This gear gives a small crawler its working speed. It sits on a 30 mm layshaft that turns at 1,155 rpm in oil, and drives a sliding gear on a parallel shaft 84 mm away.

The mate has 34 teeth of module 3, 20 degrees, 10 mm wide and 108 mm over the tips. Count along the shaft from the shoulder that our gear stands against. In working gear the mate's teeth lie at 0 to 10 mm. It slides 25 mm either way to other speeds, so it enters from both sides, and at one end of its travel it lies at 25 to 35 mm. The next gear on our shaft begins at 38 mm and must be held at that distance. An 8 × 7 key runs along the shaft.

When the tracks slip, our gear carries 51 N m. Yearly need: 500.

A centre distance of 84 mm at module 3 means 56 teeth together, so this gear has 22. Its toothed part is 10 mm wide, like its mate's.

The teeth must find their gaps as the mate slides in. Both ends are therefore roofed at 120 degrees, so that a tooth that lands on another turns it aside. The roofs cost about 1.5 mm of flank at each end and leave 7 mm.

The tooth force is 51 / 0.033 = 1.55 kN. On 7 mm that makes about 1,110 MPa of contact stress, too much for tempered steel. So the gear is 16MnCr5, turned, broached, hobbed and case-hardened, with the bore ground afterwards.

A hub in one piece with the gear reaches to 38 mm and spaces the next gear, which saves a loose sleeve. It is 44 mm in diameter, and the mate's tips pass it with 84 - 54 - 22 = 8 mm to spare. It also lengthens the keyway.

The model, in FreeCAD:

```python
"""Low gear."""

import math
import FreeCAD as App
import Part
from FreeCAD import Vector


def polar(radius, angle, z=0):
    return Vector(radius * math.cos(math.radians(angle)), radius * math.sin(math.radians(angle)), z)


SIDES = (-1, 1)
MODULE, BACKLASH = 3, 0.2
Z_LOW = (22, 34)
SLIDER_X = 44
NARROW = 10
WIDE = 22
POINT = 2.9
POINT_ANGLE = 120
GEAR_HUB = 44

X, Z = Vector(1, 0, 0), Vector(0, 0, 1)


def outline(points):
    """A polygon."""
    points = [Vector(*p) for p in points]
    return Part.Face(Part.makePolygon([*points, points[0]]))


def key_size(d):
    """Width, height and depth in the shaft of a DIN 6885 key."""
    return (8, 7, 4) if d <= 30 else (10, 8, 5) if d <= 38 else (14, 9, 5.5) if d <= 50 else (16, 10, 6)


def hub_keyway(bore):
    width, height, depth = key_size(bore)
    return Part.makeBox(bore / 2 + height - depth + 0.3, width, 400, Vector(0, -width / 2, -200))


def gear_teeth(teeth, z):
    """A spur gear's outline at height z, 20 degrees, with a tooth on +x."""
    pitch = MODULE * teeth / 2
    base, root, tip = pitch * math.cos(math.radians(20)), pitch - 1.25 * MODULE, pitch + MODULE + 0.2
    low = max(base, root + 1)

    def involute(r):
        return math.sqrt(max((r / base) ** 2 - 1, 0)) - math.acos(min(base / r, 1))

    def half(r):
        return math.degrees((math.pi * MODULE / 2 - BACKLASH) / 2 / pitch + involute(pitch) - involute(r))

    def at(r, s, n):
        turn = half(r) if r > root else half(low) + math.degrees(0.4 / root)
        return polar(r, n * 360 / teeth + s * turn, z)

    edges = []
    for k in range(teeth):
        edges += [
            Part.makeLine(at(root, -1, k), at(low, -1, k)),
            Part.Arc(at(low, -1, k), at(pitch, -1, k), at(tip, -1, k)).toShape(),
            Part.makeLine(at(tip, -1, k), at(tip, 1, k)),
            Part.Arc(at(tip, 1, k), at(pitch, 1, k), at(low, 1, k)).toShape(),
            Part.makeLine(at(low, 1, k), at(root, 1, k)),
            Part.makeLine(at(root, 1, k), at(root, -1, k + 1)),
        ]
    return Part.Face(Part.Wire(edges))


def tip_d(teeth):
    return MODULE * (teeth + 2)


def cut_teeth(blank, teeth, start, end):
    """Cuts the gaps into a turned blank."""
    gaps = Part.makeCylinder(tip_d(teeth) / 2 + 1, end - start, Vector(0, 0, start))
    gaps = gaps.cut(gear_teeth(teeth, start).extrude(Z * (end - start)))
    return blank.cut(gaps)


def point_r(teeth):
    return MODULE * (teeth / 2 - 1)


def point_teeth(gear, teeth, z, way):
    """Roofs the ends of the teeth in the face at z, which looks this way, so that they turn their mate into line as they enter."""
    half = (POINT + 0.5) * math.tan(math.radians(POINT_ANGLE / 2))
    vee = outline([(0, 0, -POINT), (0, half, 0.5), (0, -half, 0.5)]).extrude(X * (4 * MODULE))
    rounded = outline([(0, 0, -POINT), (0, half, 0.5), (0, 0, 0.5)]).revolve(Vector(0, 0, 0), Z, 180)
    vee = vee.fuse(rounded).removeSplitter()
    seat = App.Placement(Vector(point_r(teeth), 0, z), App.Rotation(X, 180 if way < 0 else 0))
    vees = []
    for k in range(teeth):
        turn = App.Placement(Vector(0, 0, 0), App.Rotation(Z, (k + 0.5) * 360 / teeth))
        vees.append(vee.transformed((turn * seat).toMatrix()))
    return gear.cut(vees)


pointed = SIDES
teeth = Z_LOW[0]
face = NARROW
bore = 30
hub_d, hub_end = GEAR_HUB, SLIDER_X + (NARROW - WIDE) / 2
edge = 0.5

# Half the sections of the turned blank and its bore. Outer corners are chamfered.
tip_r, hub_r, bore_r = tip_d(teeth) / 2, hub_d / 2, bore / 2
outside = outline([
    (0, 0, 0),
    (0, tip_r - edge, 0),
    (0, tip_r, edge),
    (0, tip_r, face - edge),
    (0, tip_r - edge, face),
    (0, hub_r, face),
    (0, hub_r, hub_end - edge),
    (0, hub_r - edge, hub_end),
    (0, 0, hub_end),
])
inside = outline([
    (0, 0, 0),
    (bore_r + edge, 0, 0),
    (bore_r, 0, edge),
    (bore_r, 0, hub_end - edge),
    (bore_r + edge, 0, hub_end),
    (0, 0, hub_end),
])

gear = outside.revolve(Vector(0, 0, 0), Z, 360)
gear = gear.cut(inside.revolve(Vector(0, 0, 0), Z, 360))
gear = cut_teeth(gear, teeth, 0, face)
for way in pointed:
    gear = point_teeth(gear, teeth, face if way > 0 else 0, way)
gear = gear.cut(hub_keyway(bore))

result = gear
Part.show(result)
```
